This piece joins an air gripper to a robot's turning tool flange. The flange follows ISO 9409-1-31.5-4-M5: a 40 mm pilot, four M5 threads and a 5 mm pin hole on a 31.5 circle. A fixed ring, 64 mm across, surrounds it 5 mm behind its face and must not be touched. On the other side the gripper's mount enters with a 54 mm spigot, 9.5 long, whose three radial M4 threads lie 8.5 mm beyond the flange's face, at 60°, 180° and 300° from the pin. The spigot's end is hollow, 41 mm across and 5 mm deep, and the floor of the hollow has a 5 mm pin hole in line with the flange's. Gripper and load are 3 kg; peak torques are 12 N m about the axis and 23 N m across it. Gripper and flange must always go together at the same angle. 500 a year.

Everything here is round and shares one axis, so it is turned from 6061-T6 bar and then drilled.

Toward the robot, a 40 mm recess, 4 mm deep, drops over the pilot and centres the tool. The pilot is 5 mm high, so the skirt stops 1 mm short of the fixed ring. Toward the gripper, a 54 mm bore takes the mount's spigot. Between them a 4 mm web is clamped by four M5 screws.

A dowel pressed into the web sticks out both ways and clocks both neighbours. If it alone took the 12 N m, it would carry 12 / 0.01575 = 760 N. Over 5 × 4 mm of web that is 38 MPa, safe in this alloy.

The outside is 64 mm, flush with the ring, which leaves a 5 mm wall round the bore. Three counterbores 3 mm deep sink the heads of M4 button screws, 2.2 mm high, into it and leave 2 mm under them. The piece is left bare.

The part in FreeCAD (millimetres):

```python
"""Tool adapter. The flange's face is z = 0; z runs toward the robot, so the gripper's side is negative."""

import math
import FreeCAD as App
import Part
from FreeCAD import Vector

UP = Vector(0, 0, 1)


def polar(radius, angle):
    return Vector(radius * math.cos(math.radians(angle)), radius * math.sin(math.radians(angle)), 0)


def bolt_circle(diameter, count, first=0):
    return [polar(diameter / 2, first + 360 * k / count) for k in range(count)]


LEAD_IN = 0.5
PRESS = 0.02
SEAM = 1
CLEAR = {3: 3.4, 4: 4.5, 5: 5.5, 8: 9}
NOSE_D = 64
FLANGE_D = 40
FLANGE_PROUD = 5
FLANGE_BORE = 20
FLANGE_PCD = 31.5
FLANGE_THREADS, FLANGE_PIN = bolt_circle(FLANGE_PCD, 4, 45), polar(FLANGE_PCD / 2, 0)
ADAPTER_HEIGHT = 14
ADAPTER_RECESS = FLANGE_PROUD - SEAM
ADAPTER_WEB = 4
ADAPTER_BORE = 54
MOUNT_SCREWS = (60, 180, 300)
MOUNT_SCREW_LEVEL = -8.5
MOUNT_SCREW_WELL = (8, 3)


def half_section(*corners):
    """The sketch of a turned piece: corners as (diameter, z), with a chamfer's size as third."""
    spots, result = [Vector(c[0] / 2, 0, c[1]) for c in corners], []
    for a, p, b, corner in zip(spots[-1:] + spots[:-1], spots, spots[1:] + spots[:1], corners):
        result += [p + (q - p).normalize() * corner[2] for q in (a, b)] if len(corner) > 2 else [p]
    return Part.Face(Part.makePolygon(result + result[:1]))


def web_hole(diameter, spot):
    """A cutter that passes through the web."""
    return Part.makeCylinder(diameter / 2, ADAPTER_WEB + 2, spot - UP * (ADAPTER_WEB + 1), UP)


# centred on the flange's pilot; its dowel clocks it to the flange, and the cylinder mount to it
section = half_section(
    (NOSE_D, -ADAPTER_HEIGHT, 0.3),
    (NOSE_D, ADAPTER_RECESS, LEAD_IN),
    (FLANGE_D, ADAPTER_RECESS, LEAD_IN),
    (FLANGE_D, 0),
    (FLANGE_BORE, 0),
    (FLANGE_BORE, -ADAPTER_WEB),
    (ADAPTER_BORE, -ADAPTER_WEB),
    (ADAPTER_BORE, -ADAPTER_HEIGHT, LEAD_IN),
)
part = section.revolve(Vector(0, 0, 0), UP, 360)

cuts = [web_hole(CLEAR[5], spot) for spot in FLANGE_THREADS]  # screws
cuts.append(web_hole(5 - PRESS, FLANGE_PIN))  # pin hole

for angle in MOUNT_SCREWS:
    outward = polar(1, angle)
    surface = outward * (NOSE_D / 2) + UP * MOUNT_SCREW_LEVEL
    well_d, well_depth = MOUNT_SCREW_WELL
    cuts.append(Part.makeCylinder(2.1, 7, surface - outward * 7, outward))
    cuts.append(Part.makeCylinder(well_d / 2, well_depth + 1, surface - outward * well_depth, outward))

for cut in cuts:
    part = part.cut(cut)

result = part
Part.show(result)
```
